A drone's camera tilts about a crosswise axis in a yoke. This part is the right half of its housing and holds the right-hand bearing. Measure in mm from the tilt axis and the camera's middle plane.
- Left half: meets this one at the middle plane, 18 long x 17 high, corners 3.2. Its 1.7 mm screw holes lie 5.8 aft, 5.3 above and below the axis; the screws come from the right.
- Sensor board: 13.4 high, 1 thick, reaching 8.5 right, front face 1.6 ahead of the axis.
- Lens bezel: its neck, 12.6 wide x 10.6 high, enters through the front, half of it on this side.
- Bearing: 3 x 7 x 3, bonded, on a pin from the yoke, whose inner face is 18.5 right.
- Balance sleeve: 11 bore, 14 outside, 8 long, bonded on around the bearing, starting 10 right.
- Load: half of a 15 g camera at 2.1 g. Tilt: 90° down, 20° up.
- 50,000 a year, dry use.

The load is only about 0.15 N, so alignment matters more than strength. ABS moulds accurately, bonds well and is light, which suits a part that small motors must swing.

The half is a cup with 1.2 mm walls and a 1.4 mm end, parted at its rim. A hollow boss, 10.9 mm across, runs from the end wall to 18.2 mm, 0.3 mm short of the yoke. One boss does two jobs: the balance sleeve slides over it, and the bearing sits in its mouth. The bearing's seat is 7.12 mm, which leaves room for adhesive, with a 1.2 mm shoulder behind. Behind that shoulder the boss is cored, so its walls stay thin.

Pairs of ribs with 0.1 mm of gap guide the sensor board's end. Half of the bezel's window is cut in the front wall. The screws run down wells to a 1.2 mm seat at the joint, so short screws reach the left half. The balance sleeve covers 0.9 mm of each well's mouth, and a screw's head can't pass it, so the screws are driven before the sleeve is bonded on.

The model, in FreeCAD:

```python
"""Right camera half. The origin is on the tilt axis in the camera's middle plane; x runs aft, y up, z to the left."""

import math
import FreeCAD as App
import Part
from FreeCAD import Vector

WALL = 1.2
DRAFT = 0.7  # degrees
FIT = 0.1  # between mouldings that lie against each other
GLUE_GAP = 0.12  # a bonded seat over what it takes
SMALL = 1.7
LARGE = 2.0
WELL = {SMALL: 3.7, LARGE: 4.3}
CLEAR = 0.2  # a screw's hole over its shank
GIMBAL_D = 14
GIMBAL_LONG = 8.5
BRACKET = 1.4
CAMERA = (10, 9, 8.5)  # half width, half depth, half height
CAMERA_SCREWS = [(5.8, 5.3), (5.8, -5.3)]
BEZEL = (7.5, 7, 15.2)
WEIGHT = (GIMBAL_D, 1.5, 8)  # the steel sleeve that balances the pitch motor about the roll axis: diameter, wall, long


def rise(angle=DRAFT):
    return math.tan(math.radians(angle))


def outline(plan, z=0, inset=0):
    """A rounded rectangle (half length, half width, corner radius) about the z axis, moved inward."""
    x, y, r = [v - inset for v in plan]
    corners = [(x - r, y - r, 0), (r - x, y - r, 90), (r - x, r - y, 180), (x - r, r - y, 270)]
    arcs = [Part.makeCircle(r, Vector(cx, cy, z), Vector(0, 0, 1), a, a + 90) for cx, cy, a in corners]
    edges = []
    for k, arc in enumerate(arcs):
        edges += [Part.makeLine(arcs[k - 1].Vertexes[-1].Point, arc.Vertexes[0].Point), arc]
    return Part.Wire(edges)


def pad(plan, z0, z1, inset=0, draft=DRAFT):
    """An outline drawn at z0 and extruded to z1, narrowing by the draft."""
    ends = ((z0, inset), (z1, inset + abs(z1 - z0) * rise(draft)))
    return Part.makeLoft([outline(plan, *end) for end in ends], True, True)


def posts(places, d, z0, z1, draft=DRAFT):
    """Round bosses of diameter d at z0, narrowing toward z1."""
    high, way = abs(z1 - z0), Vector(0, 0, z1 - z0)
    small = d / 2 - high * rise(draft)
    if not draft:
        return [Part.makeCylinder(d / 2, high, Vector(x, y, z0), way) for x, y in places]
    return [Part.makeCone(d / 2, small, high, Vector(x, y, z0), way) for x, y in places]


def mouths(places, d, z, way, lead=0.3):
    """Lead-in chamfers of holes that run from z along way (1 or -1)."""
    return posts(places, d + 2 * lead, z, z + way * (lead + 0.1), 45)


YOKE_IN = CAMERA[0] + GIMBAL_LONG
CAMERA_PLAN = (CAMERA[1], CAMERA[2], 3.2)
SENSOR = (13.4, -1.6, 1)  # the sensor board: height, its front face, thickness


def camera_window():
    z, y = BEZEL[0] - 1.2 + 0.05, BEZEL[1] - 1.7 + 0.05
    window = Part.makeBox(4, 2 * y, 2 * z, Vector(-CAMERA[1] - 2, -y, -z))
    corners = [e for e in window.Edges if e.BoundBox.XLength > 3.9]
    return window.makeFillet(3 + 0.05, corners)


def camera_half(s):
    half = CAMERA[0]
    body = pad(CAMERA_PLAN, 0, s * (half - 0.6))
    body = body.fuse(pad(CAMERA_PLAN, s * (half - 0.6), s * half, (half - 0.6) * rise(), 45))
    body = body.cut(pad(CAMERA_PLAN, 0, s * (half - BRACKET), WALL))
    body = body.cut(camera_window())
    # the sensor board slides between ribs
    y0, y1 = SENSOR[0] / 2 - 0.9, CAMERA[2] - 0.8
    z = min(s * (half - BRACKET), s * (half - BRACKET - 3))
    ribs = [
        Part.makeBox(WALL, y1 - y0, 3, Vector(x, y, z))
        for x in (SENSOR[1] - WALL - FIT, SENSOR[1] + SENSOR[2] + FIT)
        for y in (y0, -y1)
    ]
    return body.fuse(ribs).removeSplitter()


BEARING = (3, 7, 3)  # 683

end = -YOKE_IN + 0.3
case = camera_half(-1)
case = case.fuse(posts([(0, 0)], WEIGHT[0] - 2 * WEIGHT[1] - GLUE_GAP / 2, -CAMERA[0], end, 0.55)).removeSplitter()
case = case.cut(posts([(0, 0)], BEARING[1] + GLUE_GAP, end, end + BEARING[2], 0))
case = case.cut(mouths([(0, 0)], BEARING[1] + GLUE_GAP, end, 1))
case = case.cut(posts([(0, 0)], BEARING[1] + 1.5, -CAMERA[0] + BRACKET, end + BEARING[2] + WALL))
case = case.cut(posts([(0, 0)], BEARING[1] - 1.2, end, -CAMERA[0], 0))
case = case.fuse(posts(CAMERA_SCREWS, WELL[SMALL] + 1.6, 0, -CAMERA[0] + 0.7, -0.55)).removeSplitter()
case = case.cut(posts(CAMERA_SCREWS, WELL[SMALL] - 0.3, -WALL, -CAMERA[0], -0.55))
case = case.cut(posts(CAMERA_SCREWS, SMALL + CLEAR, 0, -WALL, 0))

result = case.removeSplitter()
Part.show(result)
```
